When the loader's long beam is lifted onto its two posts, something must take its weight while the fitters line up the screws. Design that support; there is one on each post.

Datum is the post's side face: square steel tube, 100 wide with 10 mm corner radii. The beam's near face stands 10 out from it, against a pad, and the beam is 80 thick. The support's top must be level with the underside of both pad and beam. With rails and rack fitted, the beam weighs about 70 kg, and for a moment one support may carry all of it. A sling steadies the beam against rolling. The post is coated afterwards. 400 a year.

This is an assembly aid, so a plain shelf is enough: a laser-cut S235 plate 10 thick, welded to the post and coated with it.

It is 70 wide, which keeps it on the 80 flat between the tube's corners with room for the weld. It reaches 40 from the post, so the beam sits on 30 of it. The beam's middle lies 50 out, beyond the tip; the shelf takes the weight and the sling stops the roll.

With the full 690 N at the tip, the moment at the weld is 27.6 N m. The section modulus is 70 x 10² / 6 = 1,167 mm³, so the stress is 24 MPa. The two outer corners are rounded to 5.

CAD program (CadQuery, mm):

```python
"""Beam ledge."""

import cadquery as cq

BEAM_PAD_T = 10
LEDGE_W, LEDGE_REACH = 70, 40  # the beam rests on these while it is screwed on

result = (
    cq.Workplane("XY")
    .workplane(offset=-BEAM_PAD_T)
    .box(LEDGE_REACH, LEDGE_W, BEAM_PAD_T, centered=(False, True, False))
    .edges("|Z and >X")
    .fillet(5)
)
```
